This gear lifts a 60 kg hospital vehicle up a wall.

- It runs on a rack of glass-filled nylon: module 2, 20°, 20 mm wide, teeth 3.07 mm thick at the pitch line. Backlash should be 0.2 to 0.4 mm.
- The shaft's axis lies 40 mm above the rack's pitch line.
- The rack lies in a groove 24 mm wide, and the vehicle wanders 0.8 mm to each side.
- Along the shaft, from the inner face: a sleeve ends at 0 and a washer bears at 20 mm. The seat is 14.03 mm in diameter, with a 5 mm key.
- Torque: 29 N m climbing, 56 N m in a brake stop.
- No lubricant; 500 a year; every gram is carried up the wall.

An axis 40 mm over the pitch line and module 2 give 40 teeth. The face is 20 mm, like the rack's, which leaves 2 mm a side in the groove against 0.8 mm of wander.

The nylon limits the load, so C45 is strong enough as it comes. It is too soft for the wear, though: the rack's glass fibres scour unhardened steel that runs dry. C45 is hobbed after the blank is turned, then the teeth must be induction-hardened to about 55 HRC, and the bore is finished last. The teeth are thinned to 2.99 mm, which with the rack's 3.07 leaves 0.22 mm of backlash.

The bore is 14 mm, 0.03 mm under the shaft, so the gear is pressed on and the key is a second path for the torque. The hub's keyway is 2.3 mm deep.

Six 14 mm holes on a 48 mm circle take out about 145 g. They leave 6.5 mm of rim under the tooth roots and 10 mm between holes. The keyway points between two of them, where the hub is thickest.

The part in FreeCAD (millimetres):

```python
"""Pinion."""

import math

import FreeCAD as App
import Part
from FreeCAD import Vector

BOTH = (-1, 1)
KEYWAY = {4: (2.5, 1.8), 5: (3, 2.3)}  # DIN 6885: depth in shaft and hub
LEAD_IN = 0.5
MODULE, PRESSURE, BACKLASH = 2, 20, 0.3
TOOTH = math.pi * MODULE
TIP, ROOT = MODULE, 1.25 * MODULE
RACK_W = 20
PINION_TEETH = 40
HUB_W = RACK_W
PINION_SEAT = 14


def polar(diameter, angles):
    return [Vector(diameter / 2 * math.cos(math.radians(a)), diameter / 2 * math.sin(math.radians(a)), 0) for a in angles]


def spline(points):
    curve = Part.BSplineCurve()
    curve.interpolate(points)
    return curve.toShape()


def hub_keyway(bore, key):
    return Part.makeBox(key, bore / 2 + KEYWAY[key][1], HUB_W, Vector(-key / 2, 0, 0))


def gear_outline(teeth):
    """Involute teeth with half the backlash, one of them on +x."""
    pitch = MODULE * teeth / 2
    base, root = pitch * math.cos(math.radians(PRESSURE)), pitch - ROOT
    roll = lambda r: math.sqrt(max((r / base) ** 2 - 1, 0)) - math.acos(min(base / r, 1))
    half = lambda r: math.degrees((TOOTH - BACKLASH) / 4 / pitch + roll(pitch) - roll(r))
    radii = [root + (ROOT + TIP) * k / 4 for k in range(5)]
    edges = []
    for turn in (360 * k / teeth for k in range(teeth)):
        rising, falling = [[polar(2 * r, [turn + side * half(r)])[0] for r in radii] for side in BOTH]
        tip = polar(2 * radii[-1], [turn])[0]
        gap, end = polar(2 * root, [turn + 180 / teeth, turn + 360 / teeth - half(root)])
        edges += [
            spline(rising),
            Part.Arc(rising[-1], tip, falling[-1]).toShape(),
            spline(falling[::-1]),
            Part.Arc(falling[0], gap, end).toShape(),
        ]
    return Part.Face(Part.Wire(edges))


def shaft_bore(d):
    r = d / 2
    contour = [
        (0, 0),
        (r + LEAD_IN, 0),
        (r, LEAD_IN),
        (r, HUB_W - LEAD_IN),
        (r + LEAD_IN, HUB_W),
        (0, HUB_W),
        (0, 0),
    ]
    section = Part.Face(Part.makePolygon([Vector(x, 0, z) for x, z in contour]))
    return section.revolve(Vector(0, 0, 0), Vector(0, 0, 1), 360)


LIGHTENING = polar(48, range(0, 360, 60)), 14  # places, diameter


def keyed_disc(face, bore):
    """A wheel for the output shaft's ends: keyed, with six lightening holes."""
    disc = face.extrude(Vector(0, 0, HUB_W))
    disc = disc.cut(shaft_bore(bore))
    disc = disc.cut(hub_keyway(bore, 5))
    for place in LIGHTENING[0]:
        disc = disc.cut(Part.makeCylinder(LIGHTENING[1] / 2, HUB_W + 2, place - Vector(0, 0, 1)))
    return disc


def make_pinion():
    return keyed_disc(gear_outline(PINION_TEETH), PINION_SEAT)


result = make_pinion()
Part.show(result)
```
